A snow blower's chute stands on a plastic gear ring that must turn easily above a flat aluminium plate, under about 100 N and at 24° per second, wet and down to -20 °C. Between them comes this bearing part, round a fixed pipe 106 mm across; the gear's flat underside begins at 106.7 mm diameter, a 6 mm magnet sits in it at 72 mm radius and must face a switch below freely, and nuts 1.5 mm high stand on the plate under the gear's teeth. The drive has 6 N m to spare for everything, and 100 are needed a year.

The load is small, so a flat washer of slippery plastic, greased against ice, is enough; a ball race would rust and freeze. Acetal slides well and hardly takes up water, and the laser cuts it from 2 mm sheet without any tool.

Thickness is set by the nuts on the plate. At 2 mm the gear's teeth pass 0.5 mm above them.

The bore is 106.6 mm, so the pipe keeps the ring in place with 0.3 mm of play all round. The outside is 134 mm. That ends 2 mm inside the magnet's edge and leaves the switch a free view.

About 5,200 mm² of contact remains, so 100 N presses with only 0.02 MPa. With a friction of 0.2 at 60 mm radius it costs about 1.2 N m of the 6 available. That holds only while no water freezes between the faces: 6 N m at this radius is 100 N, or 0.02 MPa over the whole contact, and ice grips plastic several times harder. So both faces must be coated with water-repellent low-temperature grease when the ring is fitted, and again whenever the gear is lifted off. It has no other holes and can lie either way up.

The part in CadQuery (millimetres):

```python
"""Slide ring."""

import cadquery as cq

PLATE = 2
NECK_D = 134
SPIGOT_D = 106

result = (
    cq.Workplane("XY")
    .circle(NECK_D / 2)
    .circle((SPIGOT_D + 0.6) / 2)
    .extrude(PLATE)
)
```
